Four finger drives stand on this part in the palm of a prosthetic hand, and two ribs hold it from below. From the wrist's end and axis (x toward the little finger, y toward the palm), the drives' feet lie at x, y, z = (-23, -3.5, 79), (-0.7, -6.5, 83.5), (21.6, -6.5, 81.5) and (38.8, 5, 80.1), the last leaning 7 degrees outward; each foot is 9.6 mm wide, has an M3 thread at that point, 3.2 mm from its back edge, and 9.2 mm further toward the palm a 9.97 mm pilot, 2.5 mm long, from which a 10 mm motor hangs 37 mm down. The ribs end at z = 73, with M3 threads at x = ±11, y = -5.5 and 3.5; a bag pulls 60 N on any finger, 36 mm in front of its screw, and 230 N in all, a push of 30 N toward the back acts up to 108 mm above a foot, and 150 bridges are needed yearly.

The feet stand at four heights and one is tilted, so I mill a 6 mm plate with raised pads from one piece of 7075, and cut the little finger's pad on an angle plate. Loose spacers would add joints right where the fingers' moments arrive.

Each pad has a 10.05 mm bore for the pilot, which opens to 10.6 mm below it. The motor then hangs 0.3 mm clear and takes no load. The drive's screw comes from below, with 3 mm of metal under its head. A loaded finger tips about its heel, 3.2 mm from the screw. The push is the worst case: 30 N x 108 mm / 3.2 mm = 1,010 N, within an M3's preload of about 2 kN.

The rib screws go in from above, their heads sunk level with the plate. The web runs between the pads in one smooth outline. The little finger's pad is the thinnest: its motor's bore leans in an upright pad, which leaves 0.65 mm of wall at the plate's lower face. The index finger's pad has 0.7 mm round its motor.

CAD program (CadQuery, mm):

```python
"""Bridge."""

import cadquery as cq

LEAD_IN = 0.3
M3_CLEAR = 3.4
M3_HEAD = 6
FINGERS = {
    "Index": dict(at=(-23, -3.5, 93), fan=0),
    "Middle": dict(at=(-0.7, -6.5, 97.5), fan=0),
    "Ring": dict(at=(21.6, -6.5, 95.5), fan=0),
    "Little": dict(at=(40.5, 5, 94), fan=7),
}
WORM_Y = 9.2
HOUSING_W = 9.6
FOOT_Z = -14
HEEL_Y = -3.2
MOTOR_D = 10
MOTOR_Z = -16.5
PILOT_BORE, MOTOR_ROOM, PILOT_END = MOTOR_D + 0.05, MOTOR_D + 0.6, MOTOR_Z + 0.2  # only the pilot locates a drive; its motor hangs free
RIB_X = 11
RIB_SCREWS = (-5.5, 3.5)
BRIDGE_Z, PAD_R, GRIP = (73, 79), {"Index": 6, "Middle": 6.5, "Ring": 6.5, "Little": 6.5}, 3
BRIDGE_WEB = [(-27.8, -9), (-10, -10.5), (26.4, -10.5), (38, 1.5), (38, 16), (24, 7.5), (-27.8, 7.5)]


def knuckle(name):
    """Where a digit's drive stands in the hand."""
    return cq.Location(FINGERS[name]["at"]) * cq.Location((0, 0, 0), (0, 1, 0), FINGERS[name]["fan"])


RIB_BOLTS = [(side * RIB_X, y) for side in (-1, 1) for y in RIB_SCREWS]


def on_drive(name, y, z):
    return (knuckle(name) * cq.Location((0, y, z))).toTuple()[0]


def bridge_pad(name, start, end):
    x, y, _ = on_drive(name, 0, FOOT_Z - 3)
    boss = cq.Workplane("XY", origin=(x, y + WORM_Y, start)).circle(PAD_R[name]).extrude(end - start)
    return (
        cq.Workplane("XY", origin=(x, y + HEEL_Y - 0.5 + 14 / 2, start))
        .rect(HOUSING_W, 14)
        .extrude(end - start)
        .edges("|Z")
        .fillet(2)
        .union(boss)
        .edges("|Z")
        .filter(lambda e: y + 2 < e.Center().y < y + WORM_Y - 1)
        .fillet(3.2)
    )


def bridge_outline():
    thickness = BRIDGE_Z[1] - BRIDGE_Z[0]
    plan = (
        cq.Workplane("XY", origin=(0, 0, BRIDGE_Z[0]))
        .polyline(BRIDGE_WEB)
        .close()
        .extrude(thickness)
        .edges("|Z")
        .fillet(2)
    )
    for name in FINGERS:
        plan = plan.union(bridge_pad(name, *BRIDGE_Z))
    return plan.faces(">Z").val().outerWire().offset2D(2.1)[0].offset2D(-2.1)[0]


# the motor's pilot bore with its lead-in, and the screw beside it, in the drive's own frame
motor_bore = (
    cq.Workplane("XZ", origin=(0, WORM_Y, 0))
    .polyline([
        (0, FOOT_Z),
        (PILOT_BORE / 2 + LEAD_IN, FOOT_Z),
        (PILOT_BORE / 2, FOOT_Z - LEAD_IN),
        (PILOT_BORE / 2, PILOT_END),
        (MOTOR_ROOM / 2, PILOT_END),
        (MOTOR_ROOM / 2, -30),
        (0, -30),
    ])
    .close()
    .revolve(360, (0, 0), (0, 1))
)
screw_hole = (
    cq.Workplane("XY", origin=(0, 0, -30))
    .circle(M3_CLEAR / 2)
    .extrude(FOOT_Z + 30)
    .union(cq.Workplane("XY", origin=(0, 0, -30)).circle(M3_HEAD / 2).extrude(FOOT_Z - GRIP + 30))
)
housing = cq.Workplane("XY", origin=(0, 0, FOOT_Z)).circle(30).extrude(-FOOT_Z)

bridge = cq.Workplane(
    obj=cq.Solid.extrudeLinear(bridge_outline(), [], cq.Vector(0, 0, BRIDGE_Z[0] - BRIDGE_Z[1]))
)
for name in FINGERS:
    place = knuckle(name)
    if on_drive(name, 0, FOOT_Z)[2] > BRIDGE_Z[1]:
        pad = bridge_pad(name, BRIDGE_Z[1], BRIDGE_Z[1] + 8).cut(housing.val().moved(place))
        bridge = bridge.union(pad)
    bridge = bridge.cut(motor_bore.val().moved(place)).cut(screw_hole.val().moved(place))

bolts = (
    cq.Workplane("XY", origin=(0, 0, BRIDGE_Z[0]))
    .pushPoints(RIB_BOLTS)
    .circle(M3_CLEAR / 2)
    .extrude(BRIDGE_Z[1] - BRIDGE_Z[0])
)
heads = (
    cq.Workplane("XY", origin=(0, 0, BRIDGE_Z[0] + GRIP - 0.2))
    .pushPoints(RIB_BOLTS)
    .circle(M3_HEAD / 2)
    .extrude(BRIDGE_Z[1] - BRIDGE_Z[0] - GRIP + 0.2)
)

result = bridge.cut(bolts).cut(heads)
```
